A ball valve's stem is sealed by packing under a stack of disc springs. This part compresses the stack and keeps the stem from being blown out. Heights are from the top face of the valve's neck.

- The neck is of 316L, tapped M16x1 down to 11 mm below its face.
- The springs' upper rim, 14 mm across, must be held 8.35 mm below the face. The load there is 2.4 kN, and gas at the 150 bar proof pressure pushes equally hard.
- A 6.95 mm stem passes through and turns 90 degrees.
- Two stop posts stand 4.5 mm above the face, with 17 mm between them. The underside of the lever's insert is 7 mm above the face.
- It must be possible to retighten the packing with the lever off.
- Indoors, -30 to +74 °C, outside the gas seal. The gas may be oxygen.
- Make 1,500 a year.

What matters here is a steady 2.4 kN on the springs and access for a key between the posts. The bolt is turned from 316L bar, its hexagon milled, and then passivated. Left dry, its thread can gall in the 316L neck and seize when the packing is retightened. Thread and end face are therefore coated with a PFPE grease approved for oxygen before the bolt is screwed in.

Its thread is 8 mm long and ends 0.35 mm below the neck's face. Less the two chamfers, 6.6 mm carries load. With half the thread's cylinder counted as metal, 2.4 kN / (0.5 x π x 14.8 x 6.6 mm) gives 16 MPa.

The 0.7 mm chamfer leaves a flat end 14.6 mm across, so the springs' 14 mm rim bears fully on it.

The head is 12.5 mm across, which leaves 2.25 mm all round inside the posts for the wall of a tubular key. The 11 mm hexagon is 5 mm high. It ends 6.15 mm above the neck, 0.85 mm below the lever's insert. The 7.1 mm bore clears the turning stem by 0.075 mm a side.

CAD program (build123d, mm):

```python
"""Packing bolt. Its lower end, on the springs, is at z = 0, which lies 8.35 mm below the neck's face."""

from build123d import *

PLUG_THREAD = (16, 1)
EDGE = 0.5
STEM_D = 7
PLUG_HEAD_D, PLUG_AF, BOLT_THREAD_L, BOLT_L, BOLT_HEX_L = 12.5, 11, 8, 14.5, 5
CUT = Mode.SUBTRACT


def revolved(*points, mode=Mode.ADD):
    """A round feature about Z, from (diameter, height) points, closed along the axis."""
    with BuildSketch(Plane.XZ) as section:
        points = [(0, points[0][1]), *points, (0, points[-1][1])]
        Polygon(*dict.fromkeys((d / 2, z) for d, z in points), align=None)
    revolve(section.sketch, Axis.Z, mode=mode)


def boss(d, z0, z1, low=0, high=0):
    """A round step, chamfered at its low and high end."""
    revolved((d - 2 * low, z0), (d, z0 + low), (d, z1 - high), (d - 2 * high, z1))


def milled_hexagon(z0, z1):
    with BuildSketch(Plane.XY.offset(z0)) as waste:
        Circle(PLUG_AF)
        RegularPolygon(PLUG_AF / 2, 6, major_radius=False, mode=CUT)
    extrude(waste.sketch, z1 - z0, mode=CUT)


with BuildPart() as bolt:
    boss(PLUG_THREAD[0], 0, BOLT_THREAD_L, 0.7, 0.7)  # thread and end face are coated with oxygen-approved PFPE grease against galling
    boss(PLUG_HEAD_D, BOLT_THREAD_L, BOLT_L, high=EDGE)
    milled_hexagon(BOLT_L - BOLT_HEX_L, BOLT_L)
    Hole((STEM_D + 0.1) / 2)

result = bolt.part
```
